- Job: join three hobby servos into the body of a 130 g walking robot, and carry its two battery holders.
- Datum: the block's lower rear corner, in the robot's middle plane; x forward, y up.
- Every servo is 12.2 mm wide. Its ear is 2.5 mm thick, reaches 4.75 mm past the case and takes one 2 × 8 mm flanged tapping screw.
- Rear servo: case ends at x = 0; the ear's underside is at y = 6, its hole at x = 2.5.
- Front servo: case starts at x = 23; the ear's top is at y = 6.5, its hole at x = 20.5.
- Middle servo: case stands at y = 18; the ear's rear face is at x = 16, its hole at y = 15.5.
- Battery holders: one on each side, back face 7.6 mm from the middle plane, 28 g with cells. Each has a 2 × 6 mm tapping screw at x = 12, y = 11, through a 1 mm floor; a 1.5 mm foam tape pad between it and the front servo's side keeps it from turning.
- Each servo can stall at 0.15 N m.
- Indoor use; 3,000 a year.

Three servo faces and two flanks have to meet in one small piece, and 3,000 a year pays for a small mould. ABS suits it, as it takes tapping screws well.

The mould parts on the middle plane, so the crosswise holder hole comes with the pull. The three servo holes need sliding pins.

A solid block 12.2 mm thick would cool slowly and sink, so it is cored from both sides to 1.8 mm walls. A 4 mm web stays in the middle because the 1.6 mm pilot holes run in it, with 1.2 mm of plastic on either side. The servo screws reach 5.5 mm into the block, points included.

A round boss stands 1.5 mm proud on each flank, so the holders clamp on solid plastic.

At stall, the servo's case bears on the block's end face: 150 N mm / 6.1 mm = 25 N. The 0.6° draft lets a servo twist by about that angle before the corner bears.

CAD program (build123d, mm):

```python
"""Centre block."""

from build123d import *

UP = (Align.CENTER, Align.CENTER, Align.MIN)
SERVO_L, SERVO_W = 22.8, 12.2
EAR_PITCH = 27.8
EAR_OUT = (EAR_PITCH - SERVO_L) / 2  # ear hole from the case
PILOT_D = 1.6
CLEAR_D = 2.2
BLOCK_L, BLOCK_H, BLOCK_W = 23, 18, SERVO_W
STEP_L, STEP_H = 7, 6
TOWER_FRONT, BASE_FRONT = 16, 17
ARM_LOW, ARM_TOP = 6.5, 12
CROSS_HOLE = (12, 11)
BLOCK_WALL, BLOCK_WEB = 1.8, 4
BLOCK_BOSS = 4.4
BLOCK_DRAFT, BLOCK_CORE_R, BLOCK_FLOOR_R = 0.6, 0.6, 0.45
TOWER_PILOT_DEPTH = 7
REAR_SCREW_X, FRONT_SCREW_X, MIDDLE_SCREW_Y = EAR_OUT, BLOCK_L - EAR_OUT, BLOCK_H - EAR_OUT
PAD_T = 1.5
HOLDER_X = SERVO_W / 2 + PAD_T


def block_outline():
    with BuildSketch(mode=Mode.PRIVATE) as outline:
        Polygon((0, 0), (BASE_FRONT, 0), (BASE_FRONT, ARM_LOW), (BLOCK_L, ARM_LOW), (BLOCK_L, ARM_TOP), (TOWER_FRONT, ARM_TOP),
                (TOWER_FRONT, BLOCK_H), (STEP_L, BLOCK_H), (STEP_L, STEP_H), (0, STEP_H), align=None)
    return outline.sketch


BLOCK_PILOTS = [(Plane((REAR_SCREW_X, STEP_H, 0), z_dir=(0, 1, 0)), STEP_H),
                (Plane((TOWER_FRONT, MIDDLE_SCREW_Y, 0), z_dir=(1, 0, 0)), TOWER_PILOT_DEPTH),
                (Plane((FRONT_SCREW_X, ARM_LOW, 0), z_dir=(0, -1, 0)), ARM_TOP - ARM_LOW)]
pilots = BLOCK_PILOTS

with BuildPart() as block:
    extrude(block_outline(), amount=BLOCK_W / 2, taper=BLOCK_DRAFT)
    with BuildSketch(Plane.XY.offset(BLOCK_W / 2)) as pockets:  # cored from both sides, round a boss for the holders' screws
        add(block_outline())
        offset(amount=-BLOCK_WALL, kind=Kind.INTERSECTION)
        with Locations((STEP_L, CROSS_HOLE[1])):
            Rectangle(TOWER_FRONT - STEP_L - BLOCK_WALL, BLOCK_BOSS, align=(Align.MIN, Align.CENTER), mode=Mode.SUBTRACT)
        fillet(pockets.vertices(), BLOCK_CORE_R)
    extrude(amount=-(BLOCK_W - BLOCK_WEB) / 2, taper=2 * BLOCK_DRAFT, mode=Mode.SUBTRACT)
    fillet(block.faces().filter_by(Plane.XY).group_by(Axis.Z)[1].edges(), BLOCK_FLOOR_R)
    with Locations((*CROSS_HOLE, BLOCK_W / 2)):
        Cone(BLOCK_BOSS / 2 - 0.1, BLOCK_BOSS / 2 - 0.15, PAD_T, align=UP)
    with Locations((*CROSS_HOLE, HOLDER_X)):
        CounterSinkHole(PILOT_D / 2, CLEAR_D / 2, counter_sink_angle=90)
    mirror(about=Plane.XY)
    for mouth, depth in pilots:
        with Locations(mouth):
            CounterSinkHole(PILOT_D / 2, CLEAR_D / 2, depth, counter_sink_angle=90)

result = block.part
```
